- Inside a robot's wrist, two 6.5 mm motor leads must pass from a tilting housing through a fixed hollow pivot. They then coil round this part, which tilts with the housing by ±135°.
- Datum: the floor of a 61 H7 seat in the housing, z outward. A bearing begins at z = 4.5.
- The pivot's bore is 42 mm from z = 4.5; from z = 29.5 it flares, and it ends at z = 35.5.
- The leads come out of the motor's side, which lies at z = -4.5, at y = ±9. The motor slides in after this part, from the -y side, and its leads come with it through a groove 14 mm wide in the seat's rim.
- They leave toward +x and coil in two planes, at z = 39 and z = 46. A cover's ceiling is at z = 50.5.
- No load but the leads' rubbing. 400 a year.

The pivot's bore sets the section: a tube 40 mm outside turns in it with 1 mm all round, and a 2 mm wall leaves 36 mm for the leads. It is turned from 6061.

A flange of 61.08 mm, pressed into the seat, holds it. At 3.5 mm thick, the flange stays 1 mm clear of the bearing. The tube is 49 mm long, so both coils lie on it, and it stops 1.5 mm below the cover.

A notch 16 mm wide carries the 14 mm groove on through the flange. Without it the 6.5 mm leads couldn't follow the motor in, since only 4.5 mm lies between motor and flange. At the other end a window, 30 mm wide and 22 mm deep, opens toward +x and spans both coil planes. The piece is tumbled after milling, since a sharp edge would cut the moving leads.

CAD program (build123d, mm):

```python
"""J6 lead guide."""

import math
from typing import NamedTuple
from build123d import *

STOCK = 3
TIGHT = 0.08  # a press fit's interference
LEAD = 0.5  # lead-in chamfers
PITCH = {3: 0.5, 4: 0.7, 5: 0.8, 6: 1, 8: 1.25, 10: 1.5, 12: 1.75, 16: 2, 20: 2.5}
GUIDE_D = 40
GUIDE_BORE = 36
GUIDE_L = 49
GUIDE_FLANGE = (61, 3.5)
GUIDE_SLOT = (30, 22)
GUIDE_NOTCH = (16, 5)  # carries the groove on through its flange
FLIP = Rot(180, 0, 0)


def top(x, y, z):
    return Location((x, y, z))


class Holes(NamedTuple):
    """Holes of one size: "drill", "tap" or "ream". A blind one ends in the drill's point, past its depth."""
    name: str
    places: list
    d: float
    depth: float
    kind: str = "drill"
    through: bool = True
    fine: float = 0

    @property
    def pitch(self):
        return self.fine or PITCH[self.d]

    @property
    def drill(self):
        return round(self.d - self.pitch + 0.01, 1) if self.kind == "tap" else round(self.d - 0.2, 1) if self.kind == "ream" else self.d

    @property
    def drilled(self):
        return self.depth + (2.5 * self.pitch if self.kind == "tap" else 1.5 if self.kind == "ream" else 0)


class Seat(NamedTuple):
    """Round seats with a flat floor. over: the metal above their face; cored: what is open as cast; fit: it centres something."""
    name: str
    places: list
    d: float
    depth: float = 0
    over: float = 0
    cored: float = 0
    lead: float = 0
    fit: bool = False


class Pocket(NamedTuple):
    name: str
    place: Location
    long: float
    wide: float
    corner: float
    depth: float
    over: float = 0


class Flat(NamedTuple):
    """A face that is milled right across."""
    name: str
    place: Location
    long: float
    wide: float
    over: float = STOCK


class Frame(NamedTuple):
    """A square face that is milled round a square land."""
    name: str
    place: Location
    inner: float
    outer: float
    over: float


class Notch(NamedTuple):
    """A slot with a round end at its place, which runs out along x."""
    name: str
    place: Location
    long: float
    wide: float
    depth: float
    over: float = 0


def broken(points, size=LEAD):
    """A closed profile with its outside corners chamfered; it runs anticlockwise."""
    out = []
    for a, b, c in zip(points[-1:] + points, points, points[1:] + points[:1]):
        before, after = (Vector(a) - Vector(b)).normalized(), (Vector(c) - Vector(b)).normalized()
        sharp = b[0] and after.cross(before).Z > 0.9
        out += [(b[0] + way.X * size, b[1] + way.Y * size) for way in (before, after)] if sharp else [b]
    return out


def turned(points):
    """The solid of a profile (radius, z) about z."""
    with BuildPart() as solid:
        with BuildSketch(Plane.XZ):
            with BuildLine():
                Polyline(*points, close=True)
            make_face()
        revolve(axis=Axis.Z)
    return solid.part


def hole_profile(f):
    r = f.d / 2
    if isinstance(f, Seat):
        mouth = [(r + f.lead, f.over), (r + f.lead, 0), (r, -f.lead)][not f.over:] if f.lead else [(r, f.over)]
        return [(0, f.over), *mouth, (r, -f.depth), (0, -f.depth)]
    mouth = [(r + LEAD, 0), (r, -LEAD)] if f.kind == "ream" else [(r, 0)]
    if f.through:
        return [(0, 0), *mouth, (r, -f.depth), (0, -f.depth)]
    core = [(f.drill / 2, -f.depth), (f.drill / 2, -f.drilled)] if f.kind != "drill" else []
    return [(0, 0), *mouth, (r, -f.depth), *core, (0, -f.drilled - f.drill / 2 * math.tan(math.radians(20)))]


def cutters(f):
    if isinstance(f, (Holes, Seat)):
        cutter = turned(hole_profile(f))
        return [place * cutter for place in f.places]
    with BuildPart() as cutter:
        with BuildSketch(Plane(f.place).offset(f.over)):
            if isinstance(f, Pocket):
                RectangleRounded(f.long, f.wide, f.corner)
            elif isinstance(f, Flat):
                Rectangle(f.long, f.wide)
            elif isinstance(f, Notch):
                with Locations((f.long / 2, 0)):
                    SlotCenterToCenter(f.long, f.wide)
            elif isinstance(f, Frame):
                Rectangle(f.outer, f.outer)
                Rectangle(f.inner, f.inner, mode=Mode.SUBTRACT)
            else:
                Circle(f.outer / 2)
                Circle(f.inner / 2, mode=Mode.SUBTRACT)
        extrude(amount=-f.over - getattr(f, "depth", 0))
    return [cutter.part]


def machine(*features):
    """Cuts faces, seats, pockets and holes from the part that is being built."""
    for f in features:
        add(cutters(f), mode=Mode.SUBTRACT)


GUIDE_PROFILE = broken([(GUIDE_BORE / 2, 0), ((GUIDE_FLANGE[0] + TIGHT) / 2, 0), ((GUIDE_FLANGE[0] + TIGHT) / 2, GUIDE_FLANGE[1]), (GUIDE_D / 2, GUIDE_FLANGE[1]), (GUIDE_D / 2, GUIDE_L), (GUIDE_BORE / 2, GUIDE_L)])
GUIDE_CUTS = [Pocket("way out for the leads", top(GUIDE_BORE / 2, 0, GUIDE_L), GUIDE_SLOT[0], GUIDE_SLOT[0], 6, GUIDE_SLOT[1]),
              Notch("way in for the leads", FLIP * Rot(0, 0, 90), GUIDE_FLANGE[0] / 2 + GUIDE_NOTCH[0], *GUIDE_NOTCH)]

with BuildPart() as guide:
    add(turned(GUIDE_PROFILE))
    machine(*GUIDE_CUTS)

result = guide.part
```
